This plate closes the open gearbox of a toy car and steadies the free ends of its shafts. All shafts are 2 mm steel, square to the plate.

From the front axle's centre (x forward, z up, mm):
- two fixed shafts, pressed into the opposite plate, at (-27.7, 14.6) and (-18.08, 14.6); they must also locate this plate
- two turning shafts at (-8.34, 9.21) and (-1.85, 9.19)
- the front axle at (0, 0), which already has its bearings elsewhere and must not touch
- two M3 tapped spacers at (2.5, 14.8) and (-30, -8.2), against the inner face

The deck's edge stands at x = -37, and the floor is at z = -22.5. The shaft at (-8.34, 9.21) also slides, and its collar stops against the outer face. Expect up to 10 N on a bearing, briefly. Pupils fit the plate last, over all five shaft ends. Make 5,000 a year, for indoor use.

Everything here is a hole in a flat face, so I cut the plate from 2 mm ABS sheet by laser and spend the care on the holes. The four close-fitting shaft holes are reamed in a jig, because a laser-cut edge is a poor bearing.

Three fits do three jobs. The fixed shafts get 2.03 mm holes, close enough to act as dowels. The turning shafts get 2.07 mm. The axle passes through 2.6 mm, so it cannot bind on an extra bearing. At 10 N, the 1.5 mm of straight bore sees 10 / (2 x 1.5) = 3.3 MPa.

All five shaft holes are countersunk 0.5 mm deep on the inner face, to catch the shaft ends as the plate goes on.

The outline is a 44.2 x 25 mm rectangle that stops 0.2 mm short of the deck. The lower spacer lies below it, so a lug of 4 mm radius reaches down there. Two 3.2 mm holes clear the M3 screws.

The part in build123d (millimetres):

```python
"""Left plate. The outer face lies on z = 0, the inner face on z = 2.

x points forward and y up, from the floor under the car's middle: the front axle's centre is at (60, 22.5).
"""

from math import acos, atan2, cos, degrees, dist, radians, sin
from build123d import *

REAMED_BORE = 2.07
DOWEL_BORE = 2.03
LEFT_LEAD = 0.5
AXLE_PASSAGE = 2.6  # in the left plate: the front axle runs in the rails and the right plate
RAIL_L, RAIL_W = 150, 10
WHEEL_D = 45
AXLE_X, AXLE_Z = 60, WHEEL_D / 2
SHEET = 2
M3_HOLE = 3.2
RAIL_TOP = AXLE_Z + RAIL_W / 2
DECK_TOP = RAIL_TOP + SHEET
MODULE = 0.5
PROFILE_SHIFT, UNSHIFTED_TEETH = 0.25, 17  # in modules, on gears of fewer teeth than this
WHEEL_TEETH, STEP_TEETH, SLIDING_TEETH, PINION_TEETH = 28, 10, 16, 9
MOTOR_FLATS = 15.2
MOTOR_Z = DECK_TOP + MOTOR_FLATS / 2


def mesh_radius(teeth):
    """The pitch radius with the profile shift: the teeth reach one module beyond it."""
    return MODULE * (teeth / 2 + (PROFILE_SHIFT if teeth < UNSHIFTED_TEETH else 0))


def centres(teeth_a, teeth_b):
    return mesh_radius(teeth_a) + mesh_radius(teeth_b)


def toward(point, distance, angle):
    return (point[0] + distance * cos(radians(angle)), point[1] + distance * sin(radians(angle)))


def bearing_of(point, other):
    return degrees(atan2(other[1] - point[1], other[0] - point[0]))


def between(a, to_a, b, to_b):
    """The place at these distances from a and b, on the left of the line from a to b."""
    span = dist(a, b)
    return toward(a, to_a, bearing_of(a, b) + degrees(acos((to_a**2 + span**2 - to_b**2) / (2 * to_a * span))))


SLIDING_ANGLE = -29
FRONT_AT = (AXLE_X, AXLE_Z)
INPUT_AT = (32.3, MOTOR_Z)
LAY_AT = toward(INPUT_AT, centres(WHEEL_TEETH, STEP_TEETH), 0)
SLIDING_AT = toward(LAY_AT, centres(WHEEL_TEETH, SLIDING_TEETH), SLIDING_ANGLE)
PINION_AT = between(SLIDING_AT, centres(SLIDING_TEETH, PINION_TEETH), FRONT_AT, centres(PINION_TEETH, WHEEL_TEETH))
SPACERS_AT = [(62.5, 37.3), (30, 14.3)]
PLATE_REAR, PLATE_FRONT, PLATE_H, PLATE_CORNER = 23.2, 67.4, 25, 1.5
PLATE_BOTTOM = AXLE_Z - RAIL_W / 2
LUG_R, FOOT_CORNER = 4, 3


def corners_near(sketch, *points):
    return [sketch.vertices().sort_by_distance((*point, 0))[0] for point in points]


LEFT_BORES = [(DOWEL_BORE, [INPUT_AT, LAY_AT]), (REAMED_BORE, [SLIDING_AT, PINION_AT]), (AXLE_PASSAGE, [FRONT_AT])]


def plate_outline(with_foot):
    """A gearbox plate in the car's x and z, with a lug for the lower spacer."""
    top, (lug_x, lug_z) = PLATE_BOTTOM + PLATE_H, SPACERS_AT[1]
    with BuildSketch() as outline:
        with Locations((PLATE_REAR, PLATE_BOTTOM)):
            Rectangle(PLATE_FRONT - PLATE_REAR, PLATE_H, align=Align.MIN)
        with Locations((lug_x, lug_z)):
            Circle(LUG_R)
            Rectangle(2 * LUG_R, PLATE_BOTTOM - lug_z, align=(Align.CENTER, Align.MIN))
        if with_foot:
            with Locations((PLATE_FRONT, PLATE_BOTTOM)):
                Rectangle(RAIL_L / 2 - PLATE_FRONT, RAIL_W, align=Align.MIN)
            fillet(corners_near(outline, (RAIL_L / 2, PLATE_BOTTOM)), FOOT_CORNER)
            fillet(corners_near(outline, (RAIL_L / 2, RAIL_TOP), (PLATE_FRONT, RAIL_TOP)), PLATE_CORNER)
        else:
            fillet(corners_near(outline, (PLATE_FRONT, PLATE_BOTTOM)), PLATE_CORNER)
        fillet(corners_near(outline, (PLATE_REAR, top), (PLATE_FRONT, top), (lug_x + LUG_R, PLATE_BOTTOM)), PLATE_CORNER)
        fillet(corners_near(outline, (PLATE_REAR, PLATE_BOTTOM), (lug_x - LUG_R, PLATE_BOTTOM)), SHEET / 2)
    return outline.sketch


with BuildPart() as plate:
    extrude(plate_outline(with_foot=False), amount=SHEET)
    for d, places in LEFT_BORES:
        with Locations(*[Pos(*at, SHEET) for at in places]):
            CounterSinkHole(d / 2, d / 2 + LEFT_LEAD, counter_sink_angle=90)
    with Locations(*SPACERS_AT):
        Hole(M3_HOLE / 2)

result = plate.part
```
